This piece carries two sensor pins into a gas pipe and a transmitter above it. Zero is the mouth of the seat it sits in.

- Seat: 24 degree cone, 20.3 mm across at 0 and 18.2 mm at -4.9 mm, then a bore of 16 mm from -7.5 mm down. On its rim at one side is a lug 5 mm wide and 4 mm high, from 10.7 to 12 mm off the axis.
- Nut: M26 x 1.5, hole 18.5 mm, presses down at +5 mm.
- Pin holder: 316L, welded on at -42 mm, 15 mm across, with a spigot 11.9 mm across and 4 mm long.
- Neck: welded on at +34 mm, 18 mm across, with the same size of spigot.
- Seal: O-ring 16 x 2.

A bundle of wires 3 mm thick runs through. Gas: 40 bar, -40 to 100 °C. A push of 250 N acts 174.5 mm above zero. 3,000 a year are needed.

Bending is greatest at the collar, so no weld belongs there. The stem is turned from one 316L bar with its cone and its collar.

Above the collar it is 18 mm outside with a 12 mm bore: 250 N x 169.5 mm / 460 mm³ = 92 MPa. A 0.8 mm chamfer eases the corner. The through bore takes the spigot at each end, which centres and backs the welds.

The cone matches the seat metal to metal, so height is repeatable. Its O-ring groove is 16 mm across and 2.6 mm wide, centred 2.4 mm below the mouth, which squeezes the ring by 18%. The 2 mm wall there bends at up to 162 MPa, barely under the 165 MPa or so at which 316L yields at 100 °C. The nut's clamping comes on top: the 3 MPa left bears only 260 N of it on the wall's 88 mm², and the gas alone lifts the stem with 1,200 N, so the wall can yield. The bore must narrow to 8 mm from -10 to +10 mm. That makes 250 N x 178.2 mm / 377 mm³ = 118 MPa, leaves room for 7 kN of clamping, and still passes the wires.

The 24 mm collar runs from 1 to 5 mm. A milled slot 5.2 mm wide passes the lug with 0.2 mm of play, about half a degree each way. The 15 mm shank below clears the bore by 0.5 mm a side.

The part in CadQuery (millimetres):

```python
"""Stem. Turned in one piece with its sealing cone and the collar that the nut bears on."""

from math import radians, tan
import cadquery as cq

NARROW_GROOVE_W = 2.6
BOSS_TOP = 32
UNION_H = 36
CONE_D = 20.3
CONE_ANGLE = 24
CONE_SOCKET_D = 18.2
CONE_L = (CONE_D - CONE_SOCKET_D) / 2 / tan(radians(CONE_ANGLE / 2))
CONE_GROOVE_D, CONE_SEAL_Z = 16, -2.4  # the O-ring leaves the cone, and vents, while the nut still holds by three turns
COLLAR_D, COLLAR_Z, COLLAR_H, ROOT_CHAMFER = 24, 1, 4, 0.8
LUG_SLOT_W = 5.2
LUG_SLOT_X = 10.2
CONE_AT, COLLAR_TOP = BOSS_TOP + UNION_H, COLLAR_Z + COLLAR_H
STEM_D, STEM_SEAM_AT = 18, 102
STEM_BORE, SHANK_D, STEM_AT = 12, 15, 26
STEM_FOOT, STEM_TOP = STEM_AT - CONE_AT, STEM_SEAM_AT - CONE_AT


r, shank, cone, collar = STEM_D / 2, SHANK_D / 2, CONE_D / 2, COLLAR_D / 2
stem = (
    cq.Workplane("XZ")
    .polyline([(0, STEM_FOOT), (shank, STEM_FOOT), (shank, -CONE_L), (CONE_SOCKET_D / 2, -CONE_L), (cone, 0), (cone, COLLAR_Z),
               (collar, COLLAR_Z), (collar, COLLAR_TOP), (r + ROOT_CHAMFER, COLLAR_TOP), (r, COLLAR_TOP + ROOT_CHAMFER),
               (r, STEM_TOP), (0, STEM_TOP)])
    .close()
    .revolve(360, (0, 0, 0), (0, 1, 0))
    .faces(">Z").workplane()
    .hole(STEM_BORE)
)
groove = (
    cq.Workplane("XY", origin=(0, 0, CONE_SEAL_Z - NARROW_GROOVE_W / 2))
    .circle(COLLAR_D / 2)
    .circle(CONE_GROOVE_D / 2)
    .extrude(NARROW_GROOVE_W)
)
lug_slot = (
    cq.Workplane("XY", origin=(LUG_SLOT_X, 0, COLLAR_Z))
    .box(collar, LUG_SLOT_W, COLLAR_H, centered=(False, True, False))
)

result = stem.cut(groove).cut(lug_slot)
```
